Torque passes from the first stage's carrier to three output planets through this sun gear. Zero is the end nearest the output.

The planets have 33 teeth, module 1.75, lie 48.125 off axis and reach from 1.15 to 46.15. The sun enters from behind through a bore of 44, which ends at 93.5. The driving carrier's hub begins at 96.5. It has an inner spline 21 long: 27 teeth, module 1.25, 25 degree flanks, tips 32.5 and roots 35.48. Another gear's nose turns at 119, so stop short of it.

The hub hangs in a single bearing and can swing slightly; use that to let the planets share the load. The joint must have no play and a definite depth.

Torque is 400 N m, 1,200 in an emergency stop, at 400 rpm and reversing. 300 a year, running in grease.

Orbit and planets fix 22 teeth, 42 over the tips, which pass the 44 bore. The teeth are 47.5 long, to cover the planets whatever the end play.

The sun has no bearing of its own. Its far end is pressed into the hub's spline, so it swings with the hub and settles among the planets. The spline's tips are ground to 35.5, 0.02 over the hub's roots, which centres it. Ahead of the hub the tips stand at 36.25 for a length of 3 and stop against its face.

Between the toothed ends the neck is 30.5, just under the spline's roots, so both hobs run out freely. It twists with 16 x 400,000 / (π x 30.5³) = 72 MPa, or 215 in an emergency stop, and has R3 at its ends.

The flanks are small and highly pressed, so the steel is 16MnCr5, case-hardened and left as hobbed. The part ends at 117.5.

CAD program (FreeCAD, mm):

```python
"""Second sun."""

import math
import FreeCAD as App
import Part
from FreeCAD import Vector

edge = 0.5
lead = 1
sun_teeth = 22
pressure_angle = 20
second_module, second_thinning, second_window_at = 1.75, 0.03, 174
spline_module, spline_teeth, spline_angle = 1.25, 27, 25  # the flanks are hobbed at 25 degrees, not at DIN 5480's 30
spline_d = 35.5
spline_length = 21
spline_stop = 3
middle_at = 222
first_carrier_at = 270
sun_neck_d, sun_neck_r = 30.5, 3
second_ring_end = middle_at - edge
second_sun_at, second_sun_end = second_window_at - edge, second_ring_end - edge
spline_at, spline_end = first_carrier_at - spline_stop, first_carrier_at + spline_length
spline_stop_d = spline_module * (spline_teeth + 2)
neck_ramp_at = spline_at - (spline_stop_d - sun_neck_d) / 2


def tip_d(module, teeth):
    return module * (teeth + 2)


def polar(radius, degrees, z=0):
    return Vector(radius * math.cos(math.radians(degrees)), radius * math.sin(math.radians(degrees)), z)


def outline_point(d, z):
    """A point of the turned outline: diameter and station, in the coordinates of the piece that starts at second_sun_at."""
    return Vector(d / 2, 0, z - second_sun_at)


def neck_arc(z, start, end):
    """A neck radius about the station z, between two angles in the XZ plane."""
    center = outline_point(sun_neck_d + 2 * sun_neck_r, z)
    points = [center + Vector(sun_neck_r * math.cos(a), 0, sun_neck_r * math.sin(a))
              for a in (math.radians(degrees) for degrees in (start, (start + end) / 2, end))]
    return Part.Arc(*points).toShape(), points[0], points[-1]


def involute_wheel(module, teeth, thickness, root, low, high, tip, z, angle=pressure_angle):
    """A toothed outline with a tooth on x: involute flanks from the radius low to high, joined by arcs through root and tip."""
    pitch, step = module * teeth / 2, 360 / teeth
    base = pitch * math.cos(math.radians(angle))
    roll = lambda r: math.sqrt(max((r / base) ** 2 - 1, 0))
    involute = lambda t: t - math.atan(t)
    rolls = [roll(low) + (roll(high) - roll(low)) * k / 4 for k in range(5)]
    flank = [(base * math.hypot(1, t), math.degrees(thickness / 2 / pitch + involute(roll(pitch)) - involute(t))) for t in rolls]
    foot, crest = flank[0][1], flank[-1][1]
    edges = []
    for middle in (k * step for k in range(teeth)):
        sides = []
        for way in (-1, 1):
            side = []
            if low < base:
                side.append(Part.LineSegment(polar(low, middle + way * foot, z), polar(base, middle + way * foot, z)).toShape())
            curve = Part.BSplineCurve()
            curve.interpolate([polar(r, middle + way * a, z) for r, a in flank])
            side.append(curve.toShape())
            sides.append(side)
        edges += sides[0]
        edges.append(Part.Arc(polar(high, middle - crest, z), polar(tip, middle, z), polar(high, middle + crest, z)).toShape())
        edges += sides[1][::-1]
        edges.append(Part.Arc(polar(low, middle + foot, z), polar(root, middle + step / 2, z), polar(low, middle + step - foot, z)).toShape())
    return Part.Face(Part.Wire(edges))


def tooth_gaps(module, teeth, thinning, z, length, angle=pressure_angle):
    """What a hob takes from a blank; the roots are round."""
    root, low, high = (module * (teeth / 2 + k) for k in (-1.25, -0.95, 1.1))
    wheel = involute_wheel(module, teeth, math.pi * module / 2 - thinning, root, low, high, high, z, angle)
    blank = Part.makeCylinder(high + module, length, Vector(0, 0, z))
    return blank.cut(wheel.extrude(Vector(0, 0, length)))


sun_d = tip_d(second_module, sun_teeth)
shoulder_arc, shoulder_start, shoulder_end = neck_arc(second_sun_end + sun_neck_r, 270, 180)
ramp_arc, ramp_start, ramp_end = neck_arc(neck_ramp_at - sun_neck_r * math.tan(math.radians(22.5)), 180, 135)

second_sun_outside = Part.makePolygon([
    outline_point(0, spline_end), outline_point(0, second_sun_at),
    outline_point(sun_d - 2 * lead, second_sun_at), outline_point(sun_d, second_sun_at + lead),
    outline_point(sun_d, second_sun_end), shoulder_start]).Edges
second_sun_outside += [shoulder_arc, Part.LineSegment(shoulder_end, ramp_start).toShape(), ramp_arc]
second_sun_outside += Part.makePolygon([
    ramp_end, outline_point(spline_stop_d, spline_at), outline_point(spline_stop_d, first_carrier_at),
    outline_point(spline_d, first_carrier_at), outline_point(spline_d, spline_end - lead),
    outline_point(spline_d - 2 * lead, spline_end), outline_point(0, spline_end)]).Edges

sun = Part.Face(Part.Wire(second_sun_outside)).revolve(Vector(0, 0, 0), Vector(0, 0, 1), 360)
sun = sun.rotated(Vector(0, 0, 0), Vector(0, 0, 1), 180 / spline_teeth)  # the seam lies in a tooth gap at both ends
sun = sun.cut(tooth_gaps(second_module, sun_teeth, second_thinning, 0, second_sun_end - second_sun_at + sun_neck_r))
gaps = tooth_gaps(spline_module, spline_teeth, 0, neck_ramp_at - second_sun_at, spline_end - neck_ramp_at, spline_angle)
sun = sun.cut(gaps)

result = sun
Part.show(result)
```
